A short belt conveyor needs crossbars to hold its two side rails apart and carry the sheet bed on which the belt slides. There are two per conveyor, so 3,000 a year.

Heights count down from the bed's underside, widths from the conveyor's middle. The rails' inner faces stand at ±203 mm, with 4.5 mm holes for M4 screws 17.5 and 27.5 mm down. The bed is flat out to about ±188 mm. Beyond it, the belt has a rib under each edge, 6 mm wide and centred at ±196 mm, which hangs to 2.5 mm down and mustn't touch anything. The belt's returning side stays more than 45 mm down.

A load of 33 kg crosses the bed, and may for a moment rest on one bar alone. The bed shouldn't sag by more than 1 mm.

The bar is a beam on edge, and its profile does all the work, so it is laser cut from 8 mm 6061 plate. Only the threads in its ends remain to be drilled and tapped.

It is 406 mm long, so its ends set the rails' distance. In the middle it is 20 mm high. With 324 N spread over one bar, the moment is 324 x 406 / 8 = 16.4 N m, and the section of 8 x 20 mm sees 31 MPa. It sags about 0.8 mm, so stiffness, not strength, sets the height.

Toward the ends the bar grows downward to 35 mm below the bed, to take two M4 threads one above the other; two screws at each end also keep it from tipping. Radii of 8 mm ease the change of height. At both upper corners a notch 5 mm deep lets the belt's ribs pass with 2.5 mm to spare.

The model, in OpenSCAD:

```openscad
// Cross bar. z counts up from the floor; the bed's underside lies at z = 212.5.

$fn = 96;
eps = 0.01;

BELT_Z = 216;
BELT_T = 2;
RAIL_Y = 203;
BAR_W = 8;
BAR_H = 35;
BAR_WAIST_H = 20;
BAR_END_L = 24;
BAR_NOTCH_H = 5;
BAR_HOLE_ZS = [185, 195];
BED_T = 1.5;
BED_STANDOFF_H = 14;
BED_Y = RAIL_Y - BED_STANDOFF_H + BED_T;  // the bed lies between the belt's ribs
BED_Z = BELT_Z - BELT_T;
SIDES = [1, -1];

PITCH = 0.7;  // M4

function drilled_depth(depth) = depth + 3 * PITCH;

// A blind thread from z = 0 downward, with its drilled end.
module tapped_hole(d, depth) {
    core = (d - PITCH) / 2;
    end = drilled_depth(depth);
    rotate_extrude()
        polygon([
            [0, eps], [d / 2, eps], [d / 2, -depth], [core, -depth],
            [core, -end], [0, -end - core / tan(59)]
        ]);
}

BAR_TAP = 12;

// Points of an arc, from angle a to angle b.
function arc(centre, r, a, b) =
    let (n = ceil($fn * abs(b - a) / 360))
    [for (i = [0:n]) let (t = a + (b - a) * i / n) centre + r * [cos(t), sin(t)]];

module cross_bar_blank() {
    top = BED_Z - BED_T;
    knee = RAIL_Y - BAR_END_L;
    low = top - BAR_H;
    waist = top - BAR_WAIST_H;
    notch = top - BAR_NOTCH_H;  // the belt's ribs pass over the notches
    tangent = BAR_W * tan(45 / 2);  // from a 45 degree bend to the start of its fillet
    half = concat(
        arc([knee - (waist - low) - tangent, waist - BAR_W], BAR_W, 90, 45),
        arc([knee + tangent, low + BAR_W], BAR_W, 225, 270),
        [[RAIL_Y, low], [RAIL_Y, notch], [BED_Y, notch], [BED_Y, top]]
    );
    rotate([90, 0, 90])
        linear_extrude(BAR_W, center = true)
            polygon(concat(half, [for (i = [len(half) - 1:-1:0]) [-half[i][0], half[i][1]]]));
}

difference() {
    cross_bar_blank();
    for (s = SIDES, z = BAR_HOLE_ZS)
        translate([0, s * RAIL_Y, z])
            rotate([-90 * s, 0, 0])
                tapped_hole(4, BAR_TAP);
}
```
